One fixed tube of the cornet's third slide runs past the bell with nothing to steady it. Design the strut between the two, 600 a year.

Datum is the slide tube's axis. The tube is 13.5 mm outside with a wall under 0.5 mm. The bell's axis passes 29.3 mm away, 2° out of parallel, and the two close toward the bell's mouth. Where the strut lands, the bell is 22.2 mm outside, its radius growing by 0.04 mm per millimetre toward the mouth, and its wall is only 0.5 mm. Both are already in place when the strut goes in, and it is fixed with soft solder.

When a player pulls a stuck slide, each tube sees about 20 N along its axis. Assume that the strut may have to take it all. It is in plain view, and hands touch it.

Two thin walls decide the ends: a bare post would dent them. Each end has an oval foot, 12 mm along the tube, 8.5 mm across and 1 mm thick, hollowed to the surface it lies on. On the bell that hollow follows the taper.

Between the surfaces there are 29.3 - 6.75 - 11.1 = 11.5 mm. The post across them is 4.2 mm at the feet and swells to a 6 mm barrel in the middle. If it alone held the slide tube, 20 N at 17 mm from the neck by the bell would bend it with 340 N·mm, or 340 / 7.27 mm³ = 47 MPa.

Oval feet at slightly different angles cannot be turned with the post, so the strut is one lost-wax casting in CC754S. Its seats are coped afterwards for an even solder gap. It is tumbled smooth and nickel-plated with the body.

The part in CadQuery (millimetres):

```python
"""Slide brace. Barrel and oval feet in one casting"""

from math import cos, radians, sin
import cadquery as cq

TUBE = 12.5
WALL = 0.5
SLEEVE = TUBE + 2 * WALL
AXIS_Z = 36.5
TOP_Y = 1.5
LEGS = 17
LOW_PORT = 70.5
THIRD_SPAN = 45
THIRD_RISE = 40.5
BELL_X, BELL_Y, BELL_RISE, BELL_SLANT = -41, 14, 27, 2
FLARE = [(9.7, 0), (10.8, 33), (12.2, 59), (14.3, 84), (16.4, 103), (18.7, 117), (22, 131), (26.3, 142.5), (32, 151.5), (39.5, 158.5)]
FOOT_T, FOOT_L, FOOT_W, POST_D, BARREL_D = 1, 12, 8.5, 4.2, 6
SLIDE_BRACE_X = -14
LOOP_Y = TOP_Y + LOW_PORT - LEGS / 2
# a point on the axis, and its direction
BELL_AXIS = (
    cq.Vector(BELL_X, BELL_Y, AXIS_Z + BELL_RISE),
    cq.Vector(cos(radians(BELL_SLANT)), sin(radians(BELL_SLANT)), 0),
)
SLEEVE_R = SLEEVE / 2


def flare(offset=0):
    """The bell's wall, from its small end to the rim; offset 0 is its inside."""
    points = [cq.Vector(x, y, 0) for x, y in FLARE]
    spots = [0.0]
    for a, b in zip(points, points[1:]):
        spots.append(spots[-1] + (b - a).Length)
    inside = cq.Edge.makeSpline(points, parameters=spots)
    tangents = [inside.tangentAt(t, mode="parameter") for t in spots[1:]]
    normals = [cq.Vector(1, 0, 0), *[cq.Vector(t.y, -t.x, 0) for t in tangents]]
    return cq.Edge.makeSpline([p + n * offset for p, n in zip(points, normals)])


def flare_radius(wall, z):
    """Radius of a flare curve at z, by bisection along its length."""
    start, end = 0.0, 1.0
    for _ in range(40):
        middle = (start + end) / 2
        if wall.positionAt(middle).y < z:
            start = middle
        else:
            end = middle
    return wall.positionAt((start + end) / 2).x


def bell_seat(z):
    """Axis, radius and taper of the bell, z along it."""
    wall = flare(WALL)
    before, after = [flare_radius(wall, z + dz) for dz in (-FOOT_L / 3, FOOT_L / 3)]
    return BELL_AXIS, (before + after) / 2, (after - before) / FOOT_L * 1.5


def brace(start, first, seat):
    """A post from start, on the axis of the first tube, square onto the axis of the second: its two feet, in its own plane."""
    position, direction = seat[0]
    end = position + direction * direction.dot(start - position)
    post = (end - start).normalized()
    own = cq.Location(cq.Plane(start, direction.cross(post), post))
    feet = []
    for point, out, (line, r, taper) in ((start, post, first), (end, post * -1, seat)):
        along = line[1]
        square = along.cross(out).cross(along).normalized()
        slip = along * (r * out.dot(along) / out.dot(square))
        place = own.inverse * cq.Location(cq.Plane(point + slip, square, along))
        feet.append((place, r, taper))
    return feet


def crowns(feet):
    """Where a post meets its two tubes."""
    return [(place * cq.Location((r, 0, 0))).toTuple()[0][2] for place, r, _ in feet]


def seat_body(r, taper):
    """A short length of the tube that a foot lies on."""
    return (
        cq.Workplane("XZ")
        .polyline([(0, -FOOT_L), (0, FOOT_L), (-r - taper * FOOT_L, FOOT_L), (-r + taper * FOOT_L, -FOOT_L)])
        .close()
        .revolve(360, (0, 0, 0), (0, 1, 0))
    )


def foot_outline(reach):
    return cq.Workplane("YZ").ellipse(FOOT_W / 2, FOOT_L / 2).extrude(reach)


start = cq.Vector(SLIDE_BRACE_X, LOOP_Y - THIRD_SPAN / 2, AXIS_Z + THIRD_RISE)
sleeve_axis = (start, cq.Vector(1, 0, 0))
feet = brace(start, (sleeve_axis, SLEEVE_R, 0), bell_seat(SLIDE_BRACE_X - BELL_X + 1))
low, high = crowns(feet)
post_r, clear = POST_D / 2, FOOT_T + 0.3

part = (
    cq.Workplane("XZ")
    .moveTo(post_r, low + clear)
    .threePointArc((BARREL_D / 2, (low + high) / 2), (post_r, high - clear))
    .lineTo(post_r, high + 2)
    .lineTo(0, high + 2)
    .lineTo(0, low - 2)
    .lineTo(post_r, low - 2)
    .close()
    .revolve(360, (0, 0, 0), (0, 1, 0))
)
for place, r, taper in feet:
    foot = seat_body(r + FOOT_T, taper).intersect(foot_outline(2 * r))
    part = part.union(cq.Workplane(obj=foot.val().moved(place)))
for place, r, taper in feet:
    part = part.cut(cq.Workplane(obj=seat_body(r, taper).val().moved(place)))

result = part
```
